A robot's face is an upright cylinder of 250 mm radius, and each of its two eyes needs a housing that brings a flat, round front out of that curve; 600 a year. The eye's axis points straight ahead, 89 mm beside the middle plane, and its front lies 258 mm before the cylinder's axis.

In front sits a light rim with a flange 112 mm across and a spigot of 104.8 mm, 3 mm long. A light board 103 mm across lies with its back 6 mm behind the front, on 2.2 mm tapping screws at (±20, ±24) mm from the eye's axis. A camera on a bar 32 mm high, and cables, come through the face from behind. The bar runs level from the nose side, with its front 17 mm behind the eye's front, and ends 17 mm outward of the eye's axis; the light board's cable passes 22 mm outward. M3 screws leave the face square to its surface, 34 mm outward of the eye's axis, and 12 mm inward at 36 mm above and below. People may push on the eye with up to 100 N.

The face curves away, so the housing is a lopsided cup: about 10 mm deep toward the nose and 50 at the outer side. Its floor follows the 250 mm radius, so most of a push goes straight into the face over the floor round the window. The eye sits 89 mm off the middle, so 100 x 89 / 250 = 36 N of a 100 N push runs along the curve. Friction and the three screws hold that; even without friction it is only 12 N a screw, which is little for M3.

It is moulded in ABS with 2.5 mm walls. From 110 mm at the front the outside leans in by 7 degrees, which gives generous draft. The front bore of 105 mm takes the rim's spigot. Everything is symmetrical about the level plane, so the same part, turned over, serves left and right, and one mould is enough.

Four bosses with pilot holes carry the board. A window of 52 x 36 mm in the floor lets bar, camera and cables in. The three 3.4 mm screw holes point at the face's axis, up to 29 degrees off the mould's direction, so they are drilled in a jig and the mould needs no slides. A 1.25 mm radius eases the corner between wall and floor.

CAD program (CadQuery, mm):

```python
"""Eye barrel. A cup whose floor fits the face, with bosses for the light board."""

from math import asin, degrees, radians, tan
import cadquery as cq

R = 250
EYE_Y = 89
EYE_X = 258
EYE_D, EYE_ROOT_D, EYE_L, EYE_WALL, EYE_LAND = 110, 96, 55, 2.5, 1.5
EYE_FILLET = EYE_WALL / 2  # inside the barrel, between its wall and its floor
EYE_FIXINGS = [(34, 0), (-12, 36), (-12, -36)]  # outward and up from the eye's axis
EYE_WAY = (52, 36)
EYE_BOARD_Z = -6
EYE_BOARD_HOLES = [(x, y) for x in (-20, 20) for y in (-24, 24)]
CLEARANCE = {3: 3.4, 4: 4.5, 5: 5.5, 6: 6.6, 8: 9}


def face_angle(y):
    return degrees(asin(y / R))


DRAFT = 1


def eye_cup(inset):
    """The barrel's outside, less inset; z = 0 is its front, and x points away from the other eye."""
    face = (
        cq.Workplane("XZ", origin=(-EYE_Y, 0, -EYE_X))
        .circle(R + inset)
        .extrude(EYE_D, both=True)
    )
    cup = (
        cq.Workplane("XZ")
        .polyline([
            (0, 0),
            (EYE_D / 2 - inset, 0),
            (EYE_D / 2 - inset, -EYE_LAND),
            (EYE_ROOT_D / 2 - inset, -EYE_LAND - EYE_L),
            (0, -EYE_LAND - EYE_L),
        ])
        .close()
        .revolve(360, (0, 0), (0, 1))
        .cut(face)
    )
    if inset:
        cup = cup.faces("<Z").edges().fillet(EYE_FILLET)
    return cup


def board_cones(bottom_radius, top_radius, height):
    """A cone down from the light board at each of its holes."""
    cone = cq.Solid.makeCone(bottom_radius, top_radius, height, cq.Vector(0, 0, -height))
    return (
        cq.Workplane("XY", origin=(0, 0, EYE_BOARD_Z))
        .pushPoints(EYE_BOARD_HOLES)
        .eachpoint(lambda loc: cone.moved(loc))
    )


def way_sketch(grow):
    """The rounded opening, larger by grow on every side."""
    return (
        cq.Sketch()
        .rect(EYE_WAY[0] + 2 * grow, EYE_WAY[1] + 2 * grow)
        .vertices()
        .fillet(3 + grow)
        .reset()
    )


EYE_SCREWS = [
    cq.Location((-EYE_Y, up, -EYE_X))
    * cq.Location((0, 0, 0), (0, 1, 0), face_angle(EYE_Y + out))
    * cq.Location((0, 0, R + EYE_WALL))
    for out, up in EYE_FIXINGS
]

way = (
    cq.Workplane("XY")
    .placeSketch(
        way_sketch(0),
        way_sketch(EYE_L * tan(radians(DRAFT))).moved(cq.Location((0, 0, -EYE_L))),
    )
    .loft()
)

screws = (
    cq.Workplane("XY")
    .pushPoints(EYE_SCREWS)
    .cylinder(3 * EYE_WALL, CLEARANCE[3] / 2, combine=False)
)

barrel = (
    eye_cup(0)
    .cut(eye_cup(EYE_WALL))
    .union(board_cones(2.5, 2.2, EYE_L / 2))
    .cut(board_cones(0.8, 0.9, 5.5))
    .intersect(eye_cup(0))
    .cut(way)
    .cut(screws)
)

result = barrel
```
